Users must see at a glance which part of a robot's roof comes off, and still read the lamps beneath it. Design the coloured border that lies on the clear hatch pane.

The pane is 4 mm acrylic, from x = 2 to 236 and y = ±215. It rests on rails whose inner edges are at y = ±195. Four M5 screws with 15 mm washers hold pane and border together, at x = 57 and 211, y = ±205; the pane's holes are 7 mm. A fixed pane ends at x = 0 and a cross beam begins at x = 240, so the border must stay between them.

It carries only the screws' clamping force. It sits in sun and rain, and is taken off often by hand. Two a year.

I make the border from the same plastic as the pane, so both grow alike in the sun and don't work against each other under the screws. Red acrylic is coloured right through: it needs no paint, and scratches from handling don't show another colour.

It is one laser-cut piece, 2 mm thick, with the pane's outline of 234 × 430 mm and the same four 7 mm holes. A window of 166 × 362 mm leaves a band 34 mm wide all round. On the two sides that lie on the rails, the band covers the rail and 14 mm beyond it, so the red edge also hides the rail from above. It leaves more than 20 mm of material between each hole and the window, and the washers bear on it fully. The window's corners have 2 mm radii, since a sharp inner corner is where acrylic cracks.

CAD program (CadQuery, mm):

```python
"""Hatch frame."""

import cadquery as cq

SHEET = 2
BAR = 20
FRAME_Y = 215
RAIL_Y = FRAME_Y - BAR / 2
PANE_HOLE = 7
HATCH_X = (2, 236)
HATCH_BAND = 34


def block(x, y, z, r):
    """A box between pairs of coordinates, its upright edges rounded by r."""
    return (
        cq.Workplane("XY")
        .box(x[1] - x[0], y[1] - y[0], z[1] - z[0], centered=False)
        .translate((x[0], y[0], z[0]))
        .edges("|Z")
        .fillet(r)
    )


def both(half):
    return -half, half


HATCH_BOLTS = [(x, y) for x in (HATCH_X[0] + 55, HATCH_X[1] - 25) for y in both(RAIL_Y)]


def make_plate(x, y, t, bolts, d, r=3):
    drills = cq.Workplane("XY").pushPoints(bolts).circle(d / 2).extrude(t)
    return block(x, y, (0, t), r).cut(drills)


window = block(
    (HATCH_X[0] + HATCH_BAND, HATCH_X[1] - HATCH_BAND), both(FRAME_Y - HATCH_BAND), (0, SHEET), 2
)
frame = make_plate(HATCH_X, both(FRAME_Y), SHEET, HATCH_BOLTS, PANE_HOLE).cut(window)

result = frame
```
